Job: receive a drone's removable rotor arm and pass its load to a spar in the hull. Six per aircraft, 1,200 a year; one piece for all six places. Depths run inward from the joint face.

- Arm: oval spigot 26.92 × 43.92, corner radius 10.96, 60 long; its skirt reaches 71.5. A 1.5 mm O-ring lies round the spigot's root, and a 40 × 54 shoulder meets the face.
- Key: a 3 mm pin at depth 62, on either flank, at height −10, −2 or +6. The place differs for each arm. Heights are the socket's own, from its middle: three of the six sockets stand upside down, to bring the latch to the other flank.
- Receptacle: flange face at depth 72, body 13 × 23 going on inward, two M2.5, 30 apart in height.
- Latch: two M3 × 8 screws in one flank, depths 24 and 33, through the latch's 1.2 mm base and the hull's 2.5 mm wall.
- Spar: channel 40 high, 20 wide, 2 thick, bonded; its end stands at depth 77.
- Hull: plastic tube, 35 × 49 inside, from depth 3.8 inward, bonded round it.

The rotor lifts 110 N, 534 mm outside the face. Arms go in and out every working day, in rain.

The arm must slide daily and still sit without rattle, so the bore is milled, 27 × 44 mm, in 6061-T6. The 0.08 mm of play over 60 mm of spigot lets the rotor move about 0.8 mm each way.

A 30° cone, 2.7 mm deep, leads the spigot in and squeezes the O-ring. The 3 mm flange covers the hull's cut end.

A 4 mm web closes the bore at 72 mm, with a window for the receptacle. Behind it a pocket 36 mm deep takes the spar. At the pocket's mouth 110 N × 646 mm = 71 N·m; over the spar's 40 mm height that is 1,780 N on the 13 × 35 mm of thin glue between the corner reliefs, 3.9 MPa, still low for structural epoxy. Round reliefs in the pocket's corners clear the spar's square edges.

The flanks are 3.6 mm thick, enough for the latch's M3 threads. But latch base, hull, glue and flank add up to 1.2 + 2.5 + 0.4 + 3.6 = 7.7 mm, so screws left at 8 mm stand 0.3 mm into the bore and foul the spigot, which has 0.04 mm a side. They are therefore cut to 7 mm and deburred before they are fitted, which leaves 2.9 mm in the thread and ends them 0.7 mm short of the bore. All six key holes are drilled in every socket, and the pin's place decides which arm fits.

The model, in CadQuery:

```python
"""Arm socket. The joint face is z = 0 and z runs outward, so depths are negative; x points to the latch's flank, y is the socket's own height."""

import cadquery as cq


def grid(dx, dy, x=0, y=0):
    return [(x + i * dx / 2, y + j * dy / 2) for j in (-1, 1) for i in (-1, 1)]


BOND = 0.1  # glue line
HULL_WALL = 2.5
ARM_W = 40
ARM_H = 54
ARM_R = 16
FLANGE_T = 3
SOCKET_GLUE = 0.4
SPIGOT_W = 27
SPIGOT_H = 44
SPIGOT_R = 11
SOCKET_BORE = 72
SOCKET_WEB = 4
SOCKET_L = 112
MOUTH_L = 2.7
MOUTH_ANGLE = 30
KEY_D, KEY_Z, KEY_ROWS = 3, -62, (-10, -2, 6)
SPAR_H = 40
SPAR_W = 20
LATCH_SCREWS = (-24, -33)  # for M3 x 8 cut to 7, which end short of the bore
PLUG_PITCH = 30


def rods(points, diameter, z0, z1, plane="XY"):
    """Cylinders square to a plane, for bosses and holes."""
    return cq.Workplane(plane).workplane(offset=z0).pushPoints(points).circle(diameter / 2).extrude(z1 - z0)


def oval(width, height, radius, z0, z1, taper=0):
    profile = cq.Sketch().rect(width, height).vertices().fillet(radius)
    return cq.Workplane("XY", origin=(0, 0, z0)).placeSketch(profile).extrude(z1 - z0, taper=taper)


PLUG_SCREWS, SEAT_CORNERS = [(0, PLUG_PITCH / 2), (0, -PLUG_PITCH / 2)], grid(SPAR_W - 3, SPAR_H - 3)
SEAT_FLOOR = -SOCKET_BORE - SOCKET_WEB
SPAR_SEAT, RECEPTACLE_WINDOW = (SPAR_W + 2 * BOND, SPAR_H + 2 * BOND, 4.5), (15.5, 25, 4.5)
SOCKET_FLANK = ARM_W / 2 - HULL_WALL - SOCKET_GLUE

result = (
    oval(ARM_W, ARM_H, ARM_R, -FLANGE_T, 0)
    .union(oval(2 * SOCKET_FLANK, ARM_H - 2 * (HULL_WALL + SOCKET_GLUE), ARM_R - HULL_WALL - SOCKET_GLUE, SEAT_FLOOR, -FLANGE_T))
    .union(oval(27, 45.6, 5.5, -SOCKET_L, SEAT_FLOOR))
    .cut(oval(SPIGOT_W, SPIGOT_H, SPIGOT_R, -SOCKET_BORE, 0))
    # one cone leads the arm in and squeezes its seal
    .cut(oval(SPIGOT_W, SPIGOT_H, SPIGOT_R, -MOUTH_L, 0, taper=-MOUTH_ANGLE))
    .cut(oval(*SPAR_SEAT, -SOCKET_L, SEAT_FLOOR))
    .cut(rods(SEAT_CORNERS, 5, -SOCKET_L, SEAT_FLOOR))
    .cut(oval(*RECEPTACLE_WINDOW, SEAT_FLOOR, 0))
    .cut(rods(PLUG_SCREWS, 2.5, SEAT_FLOOR, 0))
    .cut(rods([(0, z) for z in LATCH_SCREWS], 3, 0, ARM_W, "YZ"))
    .cut(rods([(y, KEY_Z) for y in KEY_ROWS], KEY_D, -ARM_W, ARM_W, "YZ"))
)
```
